This is the smooth cover on the right flank of a cleaning robot, whose body is about 540 mm wide; it runs from the middle of the nose to the middle of the tail. With angles counted round the body from the tail and heights from the floor, its upper edge meets the body's belt line at 888 mm at the tail, 678 mm at 90 degrees and 575 mm at the nose; its lower edge follows a seam at 843, 527 and 175 mm at 0, 90 and 135 degrees, then runs level 160 mm up, and at the front it ends beside a panel that shows 228 mm wide and reaches 546 mm up. Along the seam it laps a ledge sunk 7 mm, with M4 rubber nuts whose flanges stand 4 mm high, 14 mm above the seam, measured square to it along the skin, at 36, 70, 101, 124 and 138 degrees; two 19 mm ultrasonic heads sit 28 mm apart at 144 degrees, 205 mm up. It gets knocks and wet cloths; 1,500 a year.

The ledge settles the wall: 7 mm deep, less 4 mm of nut flange, leaves 3 mm, and the cover lies flush with its neighbour. ABS at 3 mm takes knocks and wet cloths, and 1,500 a year carries an injection mould for a shape that curves both ways.

It leaves the mould straight out sideways. That is why it ends at the nose and the tail in the robot's middle plane; wrapped any farther round, it would lock onto the core. Its edges lean by 1 degree along the same pull, and beside the front panel they end blunt instead of running out to a feather.

The five 4.5 mm screw holes stand square to the curved skin, each in its own direction; the two 19 mm holes for the ultrasonic heads run parallel, square to the skin midway between them. Moulding them would need slides, so they are drilled in a jig. A 1 mm gap along the seam and belt, wider along the seam near the tail, takes up scatter.

The model, in build123d:

```python
"""Right cover."""

from functools import cache
from math import cos, hypot, pi, radians, sin, tan
from build123d import *
from build123d.topology.two_d import BRepBuilderAPI_MakeFace, GeomAPI_PointsToBSplineSurface, TColgp_HArray2OfPnt

UPPER_ROWS = [(160, 343, 295, 268, 2.2, 2.3), (560, 311, 292, 268, 2.1, 2.2), (960, 292, 301, 260, 1.8, 2.15)]
LOWER_ROWS = [(160, 351, 319, 274, 2.2, 2.2), (410, 329, 317, 280, 2.15, 2.2), (660, 313, 315, 284, 2.1, 2.2)]
HEM = 160  # lower edge of the covers
COVER_WALL, EDGE_DRAFT = 3, 1
BELT_LINE = ((0, 888), (15, 880), (30, 856), (45, 816), (60, 768), (75, 720), (90, 678), (105, 642), (120, 610), (135, 588), (150, 578), (165, 575), (180, 575))
FRONT_SEAM = ((0, 843), (15, 829), (30, 793), (45, 742), (60, 680), (75, 606), (90, 527), (105, 446), (120, 348), (128, 272), (135, 175), (150, -90))
SEAM_GAP, TAIL_GAP = 1, 3  # the gap widens where the covers' edges run out along their pull
FRONT_SCREWS = (36, 70, 101, 124, 138)
FRONT_SONAR = (144, 205)
REAR_SONAR = (40, 228)
SONAR_PITCH = 28
SONAR_HOLE = 19
LAMP_HEIGHT = 864
LAMP_PLUG = 12
PANEL_HALF = 114
PANEL_TOP = 546
DOOR_LAND = 5.5  # beside the panel the covers' edges run out along their pull, and end blunt so far in
SIDES = (-1, 1)


def steps(start, stop, count):
    return [start + (stop - start) * k / count for k in range(count + 1)]


def ease(t):
    return (1 - cos(pi * min(max(t, 0), 1))) / 2


@cache
def curve(table, at):
    """A fair curve through a table's rows; it lies level where it crosses the middle plane."""
    k = min(max(sum(row[0] <= at for row in table) - 1, 0), len(table) - 2)

    def slope(i):
        if table[0][0] == 0 and table[i][0] in (0, 180):
            return 0
        a, b = table[max(i - 1, 0)], table[min(i + 1, len(table) - 1)]
        return (b[1] - a[1]) / (b[0] - a[0])

    (a, p), (b, q) = table[k : k + 2]
    t = (at - a) / (b - a)
    return (1 + 2 * t) * (1 - t) ** 2 * p + t * t * (3 - 2 * t) * q + (b - a) * t * (1 - t) * ((1 - t) * slope(k) - t * slope(k + 1))


def slant(line, bearing):
    """How much more a step in height is than a step square to a line on the body."""
    return hypot(1, (curve(line, bearing + 1) - curve(line, abs(bearing - 1))) / radians(2 * 280))


def oval_radius(bearing, nose, tail, half, ahead, astern):
    c, s = cos(radians(bearing)), abs(sin(radians(bearing)))
    long, n = (nose, ahead) if c < 0 else (tail, astern)
    return ((abs(c) / long) ** n + (s / half) ** n) ** (-1 / n)


def row_at(rows, z):
    z, (a, b, c) = max(z, 0), (row[0] for row in rows)
    shares = ((z - b) * (z - c) / (a - b) / (a - c), (z - a) * (z - c) / (b - a) / (b - c), (z - a) * (z - b) / (c - a) / (c - b))
    return [sum(share * row[i] for share, row in zip(shares, rows)) for i in range(1, 6)]


def radius(rows, bearing, z):
    return oval_radius(bearing, *row_at(rows, z))


def polar(r, bearing, z):
    return Vector(r * cos(radians(bearing)), -r * sin(radians(bearing)), z)


def upper(bearing, z):
    return polar(radius(UPPER_ROWS, bearing, z), bearing, z)


def lower(bearing, z):
    return polar(radius(LOWER_ROWS, bearing, z), bearing, z)


def end_x(rows, y, z, end):
    """The body's x at y and z, at the nose (end = -1) or the tail (1)."""
    nose, tail, half, ahead, astern = row_at(rows, z)
    long, n = (nose, ahead) if end < 0 else (tail, astern)
    return end * long * (1 - (abs(y) / half) ** n) ** (1 / n)


def facing(surface, u, v):
    """A point of a surface of the body, and the way out there."""
    here = surface(u, v)
    out = (surface(u + 0.5, v) - surface(u - 0.5, v)).cross(surface(u, v + 2.5) - surface(u, v - 2.5)).normalized()
    return here, out if out.X * here.X + out.Y * here.Y > 0 else -out


def seat(surface, u, v, depth=0):
    """The plane that touches a surface of the body, so far under it; z points out and x lies level."""
    here, out = facing(surface, u, v)
    return Plane(here - out * depth, Vector(0, 0, 1).cross(out), out)


def opposite(plane):
    """The same seat on the robot's other side."""
    flip = lambda v: Vector(v.X, -v.Y, v.Z)
    return Plane(flip(plane.origin), -flip(plane.x_dir), flip(plane.z_dir))


def control_points(run):
    """The poles of an even cubic spline that follows a run of points."""
    mix = lambda shares, points: tuple(sum(share * p[i] for share, p in zip(shares, points)) for i in range(3))
    padded = lambda run: [mix((3, -3, 1), run[:3]), *run, mix((3, -3, 1), run[:-4:-1])]
    wide = padded(run)
    poles = [mix((-1 / 6, 4 / 3, -1 / 6), wide[k : k + 3]) for k in range(len(run))]
    return [run[0], mix((2 / 3, 1 / 3), poles[:2]), *poles[1:-1], mix((1 / 3, 2 / 3), poles[-2:]), run[-1]]


def skin(sections):
    """A face lofted through sections of as many points each."""
    grid = TColgp_HArray2OfPnt(1, len(sections), 1, len(sections[0]))
    for i in range(1, len(sections) + 1):
        for j in range(1, len(sections[0]) + 1):
            grid.SetValue(i, j, Vector(i, j, 0).to_pnt())
    lofted = GeomAPI_PointsToBSplineSurface()
    lofted.Interpolate(grid, False)
    surface = lofted.Surface()
    for j, column in enumerate(zip(*(control_points([tuple(p) for p in section]) for section in sections)), 1):
        for i, pole in enumerate(control_points(column), 1):
            surface.SetPole(i, j, Vector(pole).to_pnt())
    return Face(BRepBuilderAPI_MakeFace(surface, 1e-7).Face())


def sewn(*faces):
    solid = Solid(Shell(faces)).fix()
    return solid if solid.volume > 0 else Solid(solid.wrapped.Reversed())


def faces_of(surface, sections):
    """A cover's outer and inner face, lofted through sections of a surface. A section is a list of the surface's (u, v)."""
    seats = [[facing(surface, *place) for place in section] for section in sections]
    return [skin([[here - out * depth for here, out in section] for section in seats]) for depth in (0, COVER_WALL)]


def panel(a, b):
    return sewn(a, b, *(Face.make_surface_from_curves(p, q) for p, q in zip(a.edges(), b.edges())))


def side_outline(runs):
    """A face in the middle plane, bounded by runs of (x, z): two points give a line, more a curve; lines join the runs."""
    runs = [[Vector(x, 0, z) for x, z in run] for run in runs]
    edges = []
    for run, following in zip(runs, runs[1:] + runs[:1]):
        if len(run) > 1:
            edges.append(Edge.make_spline(run) if len(run) > 2 else Edge.make_line(*run))
        if (run[-1] - following[0]).length > 1e-6:
            edges.append(Edge.make_line(run[-1], following[0]))
    return Face(Wire(edges))


def drafted_prism(runs, near, bearing=90, draft=EDGE_DRAFT):
    """Through runs of points on the left side, along a mould's pull, from y = near outward; its sides lean in by the draft."""
    pull = polar(1, bearing, 0)
    ring = [p for run in runs for p in run]
    flat = [p - pull * (p.Y / pull.Y) for p in ring]
    sense = 1 if sum(a.cross(b).Y for a, b in zip(flat, flat[1:] + flat[:1])) > 0 else -1

    def thrown(k, y):
        u, v = (flat[k] - flat[k - 1]).normalized(), (flat[(k + 1) % len(flat)] - flat[k]).normalized()
        out = (u + v).cross(Vector(0, sense, 0)) / (1 + u.dot(v))
        here = flat[k] + pull * (y / pull.Y) + out * (y - ring[k].Y) * tan(radians(draft))
        return here.X, here.Z

    outline = lambda y: side_outline([[thrown(ring.index(p), y) for p in run] for run in runs]).outer_wire().moved(Location((0, y, 0)))
    return Solid.make_loft([outline(near), outline(-300)], ruled=True)


def bore(plane, d, start, stop, at=(0, 0)):
    """A cylinder along a plane's z."""
    return Solid.make_cylinder(d / 2, stop - start, Plane(plane.from_local_coords((*at, start)), plane.x_dir, plane.z_dir))


def cut(*shapes):
    add(list(shapes), clean=False, mode=Mode.SUBTRACT)


def trim(shape):
    add(shape, clean=False, mode=Mode.INTERSECT)


def beside(line, bearing, across):
    return curve(line, bearing) + across * slant(line, bearing)


def crossing(line, across, z):
    """The bearing at which a seam, moved across itself, comes down to a height."""
    low, high = 5, 146
    while high - low > 0.01:
        middle = (low + high) / 2
        low, high = (middle, high) if beside(line, middle, across) > z else (low, middle)
    return low


FRONT_SEATS = [seat(upper, a, beside(FRONT_SEAM, a, 14)) for a in FRONT_SCREWS]
SONAR_SEATS = [seat(upper, *FRONT_SONAR), seat(lower, *REAR_SONAR)]
LAMP_LEAD = Plane((end_x(UPPER_ROWS, 30, LAMP_HEIGHT + 9, 1), -30, LAMP_HEIGHT + 9), (0, 1, 0), (1, 0, 0))


def shifted(plane, x=0, y=0, z=0):
    return Plane(plane.from_local_coords((x, y, z)), plane.x_dir, plane.z_dir)


def pair_on(plane, pitch):
    return [shifted(plane, side * pitch / 2) for side in SIDES]


def pierce(holes, reach=COVER_WALL + 2):
    """Drills a thin wall; a hole is a seat and a diameter."""
    cut(*(bore(plane, d, -reach - d / 8, 2 + d / 8) for plane, d in holes))


def front_outline(margin=0):
    gap, half, top = SEAM_GAP - margin, PANEL_HALF - 4 * margin, PANEL_TOP - margin
    belt = [upper(a, beside(BELT_LINE, a, -gap)) for a in steps(172, 8, 20)]
    seam = [upper(a, beside(FRONT_SEAM, a, gap + TAIL_GAP * ease((22 - a) / 14))) for a in steps(8, crossing(FRONT_SEAM, gap, HEM - margin), 32)]
    door = [Vector(end_x(UPPER_ROWS, half, z, -1), -half, z) for z in steps(HEM - margin, top - 12, 5)]
    lintel = [Vector(end_x(UPPER_ROWS, half - 10, top, -1), 10 - half, top), Vector(-325, 0, top)]
    return [belt, [Vector(315, 0, p.Z + 2) for p in (belt[-1], seam[0])], seam, door, lintel, [Vector(-325, 0, belt[0].Z)]]


FRONT_SECTIONS = [[(a, z) for a in steps(-6, 186, 32)] for z in steps(130, 910, 8)]


@cache
def front_faces():
    return faces_of(upper, FRONT_SECTIONS)


def door_land():
    """What a front cover loses of its edge beside the panel."""
    edge, top = DOOR_LAND - PANEL_HALF, PANEL_TOP - 12
    with BuildPart() as room:
        with BuildSketch(Plane.YZ.offset(-250)):
            Polygon((edge, HEM - 5), (edge + 10, HEM - 5), (edge + 10, top + 4), (edge, top), align=None)
        extrude(amount=-100)
    return room.part


@cache
def front_cover():
    with BuildPart() as cover:
        add(panel(*front_faces()), clean=False)
        trim(drafted_prism(front_outline(), -0.1))
        cut(door_land())
    return cover.part


def cover_holes(side):
    holes = [(plane, 4.5) for plane in FRONT_SEATS] + [(plane, SONAR_HOLE) for plane in pair_on(SONAR_SEATS[0], SONAR_PITCH)]
    return holes + [(LAMP_LEAD, LAMP_PLUG)] if side < 0 else [(opposite(plane), d) for plane, d in holes]


side = 1

with BuildPart() as cover:
    add(front_cover() if side < 0 else front_cover().mirror(Plane.XZ), clean=False)
    pierce(cover_holes(side))

result = cover.part
```
